Under the nose of a toy quadcopter hangs a small camera pod, split across its tilt axis. This is the half that looks out, 200,000 a year. Origin on the tilt axis at mid-width, z along the view, y up, in mm.

- Camera: head 8 x 8 x 2.6, barrel 6.6 across and 2 long, then a lens 4.4 across and 1.3 long. Its flex leaves upward.
- Rear half: joint at z 0, outline 24 x 17 with flats at x ±10.55. It brings pins 1.2 x 1.3 at (±5, −5.6) and 1.4 mm screws at (±5.7, 0), which reach 3.9 in.
- Side pegs, 3 across, reach in from x ±10.75 to ±8.3. Each has a key at its tip that points straight up whatever the tilt, 1.4 wide and 1 long, out to radius 2.5, and a 3 x 1.2 O-ring at x ±10 that must brake the tilt.
- Travel: level to straight down, with a stop at level.
- The floor is 10.1 below the axis.
- The lens must not be the first thing to touch a wall.

Because the pegs have keys, they cannot be pushed in from the side. The joint therefore runs through the tilt axis, and each half holds half of every peg's hole. The O-ring's seat is 2.4 in radius, which squeezes the 1.2 mm cord by 0.3. Behind it, a quadrant lets the key swing and stops it at level. The side walls are thickened round the pegs.

The outside is a bulb, 17 high at the joint and narrowing forward. Its lower front stays within about 9.7 mm of the axis, so it passes the floor at any tilt.

The lens sits in an oblong recess, 16 x 9.4 mm, and ends 1 to 1.5 behind the rim, which takes the knocks. The camera's barrel rests on the recess's 1.1 mm floor, between two ribs that centre the head.

Sockets for the pins and 1.1 mm pilots, 4.5 deep, open toward the joint. All of it draws along z, so the ABS moulding needs no slides. At the joint the sockets' 3.1 mm bosses by themselves would stand only 0.14 clear of the wall below them, which would leave the mould a sliver of steel that would soon break. A web, 2.4 wide at the joint, therefore joins each boss to the wall, from the joint right down to the boss's root. Boss and wall first touch about 1.6 in, but a web that ended there would trap the steel in the gaps behind its edges.

The model, in build123d:

```python
"""Camera pod front."""

import functools
from math import radians, tan
from build123d import *

WALL = 1.1
DRAFT = 1
PLAY = 0.1
PILOT = 1.1
BOSS = 3.2
POD_FRONT_ROWS = [(0, 24, 17, 8), (2.5, 23.4, 16.5, 7.8), (4.9, 21.8, 15.2, 7.2), (6.8, 19.1, 13.1, 6.2), (8, 16.1, 10.8, 5.1), (8.8, 13, 8.3, 3.9)]
VISOR_W, VISOR_H, VISOR_FLOOR, VISOR_DRAFT, VISOR_ROUND, LENS_D = 16, 9.4, 6.7, 6, 0.2, 4.4
LENS_SEAT = VISOR_FLOOR - WALL
PANEL_W, PANEL_L, PANEL_R, PANEL_RISE = 16.4, 6.1, 5.2, 0.25
FACET_X, FACET_LEAN = 10.55, 7  # the flat on each side of the pod
HEAD_W = 8
HEAD_T = 2.6
BARREL_L = 2
POD_SCREW_X = 5.7
POD_PIN, POD_PIN_D, POD_PIN_L = (5, -5.6), 1.2, 1.3  # both pins lie under the head, whose flex leaves its top edge
PIN_WEB_W = 2.6  # at the root; the draft leaves 2.4 at the joint
PEG_D = 3
PEG_L = 2.45
BRACKET_X = 10.75
PEG_KEY_W, PEG_KEY_R, PEG_KEY_L = 1.4, 2.5, 1  # the tilt's stop
CORD, SQUEEZE, ORING_X = 1.2, 0.3, 10  # an O-ring 3 x 1.2 on each peg brakes the tilt
FAR = 200  # a cutter's reach


def both(points):
    """Points of the +x half, and their mirror images."""
    return [(side * x, y) for x, y in points for side in (1, -1)]


def inset(sketch, by):
    with BuildSketch() as plan:
        add(sketch)
        if by:
            offset(amount=-by, kind=Kind.INTERSECTION)
    return plan.sketch


def prism(sketch, z0, z1, draft=DRAFT, wall=0):
    """The sketch, less a wall all round, at z0; drawn up or down to z1, and narrowing on the way."""
    with BuildPart() as solid:
        with BuildSketch(Plane.XY.offset(z0)):
            add(inset(sketch, wall))
        if draft:
            with BuildSketch(Plane.XY.offset(z1)):
                add(inset(sketch, wall + abs(z1 - z0) * tan(radians(draft))))
            loft(ruled=True)
        else:
            extrude(amount=z1 - z0)
    return solid.part


def rib(x0, x1, y0, y1, z0, z1):
    """A block with draft, rooted at z0."""
    lean = abs(z1 - z0) * tan(radians(DRAFT / 2 + 0.1))
    with BuildPart() as solid:
        for z, less in ((z0, 0), (z1, 2 * lean)):
            with BuildSketch(Plane(((x0 + x1) / 2, (y0 + y1) / 2, z))):
                Rectangle(abs(x1 - x0) - less, abs(y1 - y0) - less)
        loft(ruled=True)
    return solid.part


def post(d, z0, z1, draft=DRAFT):
    """A round boss or hole on the z axis, d across at z1 and wider toward its root at z0."""
    at = Plane((0, 0, z0), z_dir=(0, 0, z1 - z0))
    if not draft:
        return Solid.make_cylinder(d / 2, abs(z1 - z0), at)
    return Solid.make_cone(d / 2 + abs(z1 - z0) * tan(radians(draft)), d / 2, abs(z1 - z0), at)


def pin(d, z0, z1):
    return post(d, z0, z1, 0)


def pair(shape):
    return [shape, shape.mirror(Plane.YZ)]


def pod_body(rows, wall=0):
    """A half of the camera pod along +z, a bulb with a flat on each side; with wall, the room in it."""
    depth, (_, widest, highest, _) = rows[-1][0], rows[0]
    with BuildPart() as solid:
        for along, width, height, corner in rows:
            with BuildSketch(Plane.XY.offset(along * (1 - wall / depth))):
                RectangleRounded(width * (1 - 2 * wall / widest), height * (1 - 2 * wall / highest), corner * (1 - 2 * wall / highest))
        loft()
        for s in (1, -1):
            split(bisect_by=Plane((s * (FACET_X - wall), 0, 0), z_dir=(s, 0, tan(radians(FACET_LEAN)))), keep=Keep.BOTTOM)
    return solid.part


def visor():
    """The oblong recess round the lens."""
    top = POD_FRONT_ROWS[-1][0] + PLAY
    with BuildSketch() as plan:
        SlotOverall(VISOR_W, VISOR_H)
    return prism(plan.sketch, top, VISOR_FLOOR, VISOR_DRAFT)


def peg_holes(rearward):
    """The pegs' holes in a half of the pod: the O-ring's seat, then the bearing with a quadrant for the key. rearward: the sign of z toward the pod's back."""
    with BuildPart() as hole:
        with BuildSketch(Plane.YZ.offset(BRACKET_X - PEG_L - 2 * PLAY)):
            Circle(PEG_KEY_R + 0.3)
            with Locations((FAR / 2 - PEG_KEY_W / 2, rearward * (FAR / 2 - PEG_KEY_W / 2))):
                Rectangle(FAR, FAR, mode=Mode.INTERSECT)
            Circle(PEG_D / 2 + PLAY)
        extrude(amount=PEG_KEY_L + 4 * PLAY)
        with BuildSketch(Plane.YZ.offset(ORING_X - 0.6 * CORD)):
            Circle(PEG_D / 2 + CORD - SQUEEZE)
        extrude(amount=2 * CORD)
    return pair(hole.part)


def peg_pads(depth):
    """The side walls are thicker round the pegs"""
    return pair(rib(BRACKET_X - PEG_L - PLAY, BRACKET_X, -4, 4, depth, 0))


@functools.cache
def make_pod_front():
    """Looks along +z from its joint face; +y is its top."""
    depth = POD_FRONT_ROWS[-1][0]
    with BuildPart() as panel:
        add(pod_body([(along, width, height + 2 * PANEL_RISE, corner) for along, width, height, corner in POD_FRONT_ROWS]))
        with BuildSketch(Plane.XZ):
            RectangleRounded(PANEL_W, 2 * PANEL_L, PANEL_R)
        extrude(amount=-FAR, mode=Mode.INTERSECT)
    with BuildPart() as room:
        add(pod_body(POD_FRONT_ROWS, WALL))
        split(bisect_by=Plane.XY.offset(LENS_SEAT), keep=Keep.BOTTOM)
        # Ribs beside the camera head, screw bosses, and sockets for the back's pins
        add(pair(rib(HEAD_W / 2 + 0.05, HEAD_W / 2 + 1.1, -2, 2, depth, LENS_SEAT - BARREL_L - HEAD_T + 0.5)), mode=Mode.SUBTRACT)
        with Locations(both([(POD_SCREW_X, 0)])):
            add(post(BOSS - 2 * PLAY, depth, 0, 0.6), mode=Mode.SUBTRACT)
        with Locations(both([POD_PIN])):
            add(post(POD_PIN_D + 1.9, depth, 0, 0.6), mode=Mode.SUBTRACT)
        # Webs join the sockets' bosses to the wall below, where the mould's steel would be too thin
        add(pair(rib(POD_PIN[0] - PIN_WEB_W / 2, POD_PIN[0] + PIN_WEB_W / 2, POD_PIN[1] - 2.4, POD_PIN[1], depth, 0)), mode=Mode.SUBTRACT)
        add(peg_pads(depth), mode=Mode.SUBTRACT)
    with BuildPart() as front:
        add(pod_body(POD_FRONT_ROWS))
        add(visor(), mode=Mode.SUBTRACT)
        fillet([e for e in front.edges() if e.bounding_box().min.Z > VISOR_FLOOR + VISOR_ROUND], VISOR_ROUND)
        add(panel.part)
        add(room.part, mode=Mode.SUBTRACT)
        add(pin(LENS_D + 2 * PLAY, LENS_SEAT - 1, depth), mode=Mode.SUBTRACT)
        with Locations(both([(POD_SCREW_X, 0)])):
            add(pin(PILOT, 0, 4.5), mode=Mode.SUBTRACT)
        with Locations(both([POD_PIN])):
            add(pin(POD_PIN_D + PLAY, 0, POD_PIN_L + 0.3), mode=Mode.SUBTRACT)
        add(peg_holes(-1), mode=Mode.SUBTRACT)
    return front.part


result = make_pod_front()
```
